- Fixed half of a vertical slide unit, one per machine, 20 a year.
- Datum: back face z 0, centreline x 0, locating pins y 0.
- Carriage behind: four M5 at x ±28.5, y ±30; 6 mm pins at x ±40, the one at x 40 a diamond pin relieved along x.
- Four guide blocks, 27 wide, 13 high, at x ±62, y −48 and 30; M3 holes 20 across, 15 along. Their rails' base plane is z 27.5. The moving slide's back is z 26.
- Ball screw axis: x 0, z 21. Its two supports are 40 wide, at y 53–69 and 228–256, with M4 threads in their backs at z 7.5. The upper one continues above y 256 as a 40 mm square.
- Nut bracket, 68 wide, runs between them; its nut needs grease at y 198.5 when raised. Its four M4 screws into the slide are then at x ±28.5, y 206.5 and 216.5, and are driven from behind.
- Feedback socket on the back: two M3 screws at x 45, y 157 and 173.
- 22.5 kg hangs on the screw; peak thrust 1,070 N.
- Clean hall.

Screw and guides must run parallel, so every seat is milled into one 6061-T6 plate, 164 × 346 × 25 mm.

One slot, 40.04 mm wide, takes both screw supports and lines them up. Its floor is 7.5 mm thick: 3 mm under each M4 head, and 4.5 mm to sink the 4 mm head. Between the supports the slot widens to 70 mm for the nut bracket. Above y 256 the plate is cut right through for the square housing.

The block channels leave 14.5 mm of plate. Set screws from the side push the right-hand blocks against their channel's inner wall, which makes them the datum. The left-hand blocks have 0.2 mm on each side and follow.

Two reamed holes fit the pins, and four counterbored M5 holes hold the unit. An 8 mm hole from behind lets a grease gun reach the nut.

CAD program (CadQuery, mm):

```python
"""Z body."""

import cadquery as cq

PITCH = {3: 0.5, 4: 0.7, 5: 0.8, 6: 1, 8: 1.25, 10: 1.5}
TAP_DRILL = {3: 2.5, 4: 3.3, 5: 4.2, 6: 5, 8: 6.8, 10: 8.5}
CLEARANCE = {3: 3.4, 4: 4.5, 5: 5.5, 6: 6.6, 8: 9, 10: 11}
COUNTERBORE = {3: 6.5, 4: 8, 5: 10, 6: 11, 8: 15, 10: 18}
DOWEL_SLIP = 0.02
REAMING = 0.15
RAIL_12 = dict(block_w=27, block_h=13, holes=(15, 20))
Z_W = 164
Z_TOP = 276
Z_BODY_BOTTOM = -70
Z_BODY_T = 25
Z_GAP = 1
Z_STROKE = 120
Z_RAILS = 124
Z_BLOCK_YS = (-48, 30)
Z_BLOCK_ROOM = 0.4
Z_RAIL_SINK = 1.5
Z_MOUNT, Z_MOUNT_SEAT, Z_DOWEL_X, SET_SCREW_PITCH = (57, 60), 14, 40, 12
SLIDE_BACK = Z_BODY_T + Z_GAP
Z_RAIL_SEAT = SLIDE_BACK + Z_RAIL_SINK
Z_BLOCK_SEAT = Z_RAIL_SEAT - RAIL_12["block_h"]
CHANNEL_W = 70
CHANNEL_TOP = 236
CHANNEL_FLOOR = 7.5
SLOT_PLAY, SLOT_CORNER, GREASE_WAY = 0.04, 4.5, 8  # the slot that lines up both of the screw's supports, and the hole for the grease gun
FRAME = 40
HOUSING_Z = 256
TAIL_H = 28
NUT_L = 20
NUT_FLANGE = (38, 24, 7)
STOP_RING = (20, 11, 6)
NUT_BLOCK = (68, 19)
NUT_BLOCK_HOLES = (57, 10)
FOOT_H = 16
DRIVE_SCREW_X = 14
RING_SQUEEZE = 5  # at either end of the stroke no metal meets until the stop ring has given so much
FOOT_RELIEF = RING_SQUEEZE + 4 - STOP_RING[2]  # under the heads of the nut's M4 screws
NUT_TOP = HOUSING_Z - TAIL_H - STOP_RING[2]
NUT_SEAT = NUT_TOP - NUT_L
FOOT_TOP = NUT_SEAT - NUT_FLANGE[2] - Z_STROKE - STOP_RING[2]
CHANNEL_END = FOOT_TOP - FOOT_H
HEAD_SOCKET_HOLES = 16
Y_HEAD_SOCKET = (45, 165)  # the feedback socket's x and y on this plate's back


def span(width, middle=0):
    return middle - width / 2, middle + width / 2


def grid(xs, ys):
    return [(x, y) for x in xs for y in ys]


def block(xs, ys, zs):
    return cq.Workplane("XY", origin=(xs[0], ys[0], zs[0])).box(xs[1] - xs[0], ys[1] - ys[0], zs[1] - zs[0], centered=False)


def drill(points, d, zs):
    return cq.Workplane("XY", origin=(0, 0, zs[0])).pushPoints(points).circle(d / 2).extrude(zs[1] - zs[0])


def back_counterbore(points, size, grip, floor):
    """Screw holes up to a floor, with their heads sunk into the plate's back."""
    return drill(points, CLEARANCE[size], (0, floor)).union(drill(points, COUNTERBORE[size], (0, floor - grip)))


Z_BLOCK_SEATS = [(x + dx, y + dy) for x in span(Z_RAILS) for y in Z_BLOCK_YS for dx in span(RAIL_12["holes"][1]) for dy in span(RAIL_12["holes"][0])]
Z_MOUNT_SEATS = grid(span(Z_MOUNT[0]), span(Z_MOUNT[1]))
Z_DOWELS = [(x, 0) for x in span(2 * Z_DOWEL_X)]
SET_SCREWS = [(y, Z_BLOCK_SEAT + 5) for at in Z_BLOCK_YS for y in span(SET_SCREW_PITCH, at)]
TAIL_HOLES = grid(span(2 * DRIVE_SCREW_X), span(14, HOUSING_Z - TAIL_H / 2))
FOOT_HOLES = [(x, (CHANNEL_END + FOOT_TOP - FOOT_RELIEF) / 2) for x in span(2 * DRIVE_SCREW_X)]
NUT_BLOCK_SEATS = grid(span(NUT_BLOCK_HOLES[0]), span(NUT_BLOCK_HOLES[1], NUT_SEAT + NUT_BLOCK[1] / 2))
GREASE_PORT = [(0, NUT_SEAT - NUT_FLANGE[2] / 2)]
HEAD_SOCKET_THREADS = [(Y_HEAD_SOCKET[0], y) for y in span(HEAD_SOCKET_HOLES, Y_HEAD_SOCKET[1])]

body = block(span(Z_W), (Z_BODY_BOTTOM, Z_TOP), (0, Z_BODY_T))
for x in (-Z_RAILS / 2, (Z_RAILS + Z_BLOCK_ROOM) / 2):  # set screws push the right-hand blocks against their channel's inner wall
    body = body.cut(block(span(RAIL_12["block_w"] + Z_BLOCK_ROOM, x), (Z_BODY_BOTTOM, Z_TOP), (Z_BLOCK_SEAT, Z_BODY_T)))

body = (
    body
    .cut(block(span(FRAME + SLOT_PLAY), (CHANNEL_END, Z_TOP), (CHANNEL_FLOOR, Z_BODY_T)))
    .cut(drill([(x, CHANNEL_END) for x in span(FRAME + SLOT_PLAY - 2 * SLOT_CORNER)], 2 * SLOT_CORNER, (CHANNEL_FLOOR, Z_BODY_T)))
    .cut(block(span(CHANNEL_W), (FOOT_TOP, CHANNEL_TOP), (CHANNEL_FLOOR, Z_BODY_T)).edges("|Z").fillet(8.5))
    .cut(block(span(FRAME + 14), (HOUSING_Z, Z_TOP + 20), (0, Z_BODY_T)).edges("|Z").fillet(6.5))
)

body = (
    body
    .cut(drill(Z_MOUNT_SEATS, CLEARANCE[5], (0, Z_BODY_T)))
    .cut(drill(Z_MOUNT_SEATS, COUNTERBORE[5], (Z_MOUNT_SEAT, Z_BODY_T)))
    .cut(back_counterbore(Z_BLOCK_SEATS, 3, 9, Z_BLOCK_SEAT))
    .cut(back_counterbore(TAIL_HOLES + FOOT_HOLES, 4, 3, CHANNEL_FLOOR))
    .cut(drill(NUT_BLOCK_SEATS, 8.5, (0, CHANNEL_FLOOR)))
    .cut(drill(GREASE_PORT, GREASE_WAY, (0, CHANNEL_FLOOR)))  # the ball nut is greased from behind, with the slide up
)

# blind threads, drilled three pitches deeper
body = body.cut(drill(HEAD_SOCKET_THREADS, 3, (0, 8))).cut(drill(HEAD_SOCKET_THREADS, TAP_DRILL[3], (0, 8 + 3 * PITCH[3])))

# reamed dowel holes
body = body.cut(drill(Z_DOWELS, 6 + DOWEL_SLIP, (0, 9))).cut(drill(Z_DOWELS, 6 - REAMING, (0, 10)))

# set screws through the right-hand wall
body = body.cut(cq.Workplane("YZ", origin=(Z_W / 2, 0, 0)).pushPoints(SET_SCREWS).circle(3 / 2).extrude(-8))

result = body
```
